Each arm of a folding drone turns on a plastic post. This part lies under the arm's eye, stops it when it is pushed down, and makes the arm snap home at both ends of its swing.

- Datum: the post's axis. The post is 4.1 mm across here, with a key 1.2 mm wide that reaches 2.8 mm from the axis. The key points away from the ball's track, 120° from the ball's place with the arm out.
- Between the post's seat and the eye there is 1.5 mm, of which 0.15 must stay free. The seat is 6.2 mm across. Beyond it only the top of the body's side wall reaches under the part, at its outer edge.
- A 3 mm steel ball in the eye runs 4.5 mm from the axis. Its spring gives 10 N with the ball 0.5 mm down and 16 N with it up.
- The arm swings 120° on two of the posts and 115° on the others. Fixed walls stop it.
- At either stop the ball must still push the arm against the wall, with 25 N mm or more, friction left aside.
- It is worked by hand, dry, without grease. 240,000 a year.

A steel ball slides here under 16 N without grease, so I choose acetal. It is moulded, as the track and ramps then cost nothing extra.

The thickness is what the gap leaves: 1.5 - 0.15 = 1.35 mm. The disc is 12.4 mm across, with a 4.2 mm bore and a keyway that takes the torque.

The ball runs in a track 0.15 mm deep. Its radius of 1.56 mm nearly matches the ball's 1.5, which spreads the load. At each end a 35° ramp goes down. The ramp runs on past the ball's place at the stop, so the ball never reaches the bottom and keeps pushing: 10 x tan 35° x 4.5 = 32 N mm. On a 115° arm the ball stops 5° earlier at one end. That is 0.4 mm of the 1.2 mm in which it rolls over the ramp's edge and down. There it stands on a slope of 32° under 13 N, so it still pushes: 13 x tan 32° x 4.5 = 37 N mm, and one plate serves all four posts. A 1.4 mm hole goes through at each ramp's foot.

The post's seat reaches only 3.1 mm from the axis, and the ball presses at 4.5. With a 115° arm folded, nothing lies under the disc there, so on that seat it tips, and its far rim rises through the 0.15 mm and rubs on the eye. The disc can't cure that alone, so I ask the body's designer for a seat 10 mm across, trimmed where it would break through the body's skin. A ring 0.8 mm thick round the 6.2 mm seat is enough, and a solid one would leave a sink mark on the skin.

The keyway is 1.3 mm wide, as 1.2 mm, like the key, would leave nothing for the scatter of two mouldings. With the 0.05 mm all round the post, the disc can then turn 2° either way. That lets the ball run on by up to 0.2 mm, and the ramp has 0.36 mm to spare. The ball then stands 0.14 mm lower, where its spring gives 8.3 N, and it still pushes enough: 8.3 x tan 35° x 4.5 = 26 N mm.

CAD program (CadQuery, mm):

```python
"""Detent plate."""

import math
import cadquery as cq

EYE = 5.7
POST = 3.9
BALL = 3
BALL_RADIUS = 4.5
DETENT_SPAN = 120
PLATE = 1.35
TRACK_RADIUS, TRACK_DEPTH, RAMP, RAMP_DROP, RAMP_SPARE = 1.56, 0.15, 35, 0.5, 0.25  # at a stop the ball is still on its ramp, and presses the arm home


def rod(x, y, z0, z1, d):
    return cq.Workplane(origin=(x, y, min(z0, z1))).circle(d / 2).extrude(abs(z1 - z0))


def polar(radius, angle):
    return radius * math.cos(math.radians(angle)), radius * math.sin(math.radians(angle))


def detent_ramp():
    """The ball's way down from its track, at one end of it."""
    seat = BALL / 2 - TRACK_DEPTH - RAMP_DROP + PLATE
    heading = DETENT_SPAN / 2 + 87
    run, drop = polar(1, RAMP)
    way = cq.Vector(*polar(run, heading), -drop)
    square = cq.Vector(*polar(drop, heading), run)
    radius = TRACK_RADIUS + 0.02
    foot = cq.Vector(*polar(BALL_RADIUS, DETENT_SPAN / 2), seat) + way * (RAMP_SPARE / drop) + square * (radius - BALL / 2)
    ramp = (
        cq.Workplane(cq.Plane(origin=foot, xDir=way, normal=way.cross(square)))
        .moveTo(-4, 0)
        .lineTo(-4, radius)
        .lineTo(0, radius)
        .threePointArc(polar(radius, 45), (radius, 0))
        .close()
        .revolve(360, (0, 0, 0), (1, 0, 0))
    )
    return ramp.union(rod(foot.x, foot.y, -1, foot.z, 1.4))


shim = cq.Workplane("XY").circle(EYE + 0.5).circle(POST / 2 + 0.15).extrude(PLATE)
keyway = (
    cq.Workplane("XY")
    .box(2.9, 1.3, PLATE, centered=(False, True, False))  # keyway, 0.1 wider than the key
    .translate((-2.9, 0, 0))
)
track = (  # the track fits the ball, to spread its load
    cq.Workplane("XZ")
    .moveTo(BALL_RADIUS, PLATE - TRACK_DEPTH + TRACK_RADIUS)
    .circle(TRACK_RADIUS)
    .revolve(DETENT_SPAN, (0, 0, 0), (0, 1, 0))
    .rotate((0, 0, 0), (0, 0, 1), -DETENT_SPAN / 2)
)
ramp = detent_ramp()

result = shim.cut(keyway).cut(track).cut(ramp).cut(ramp.mirror("XZ"))
```
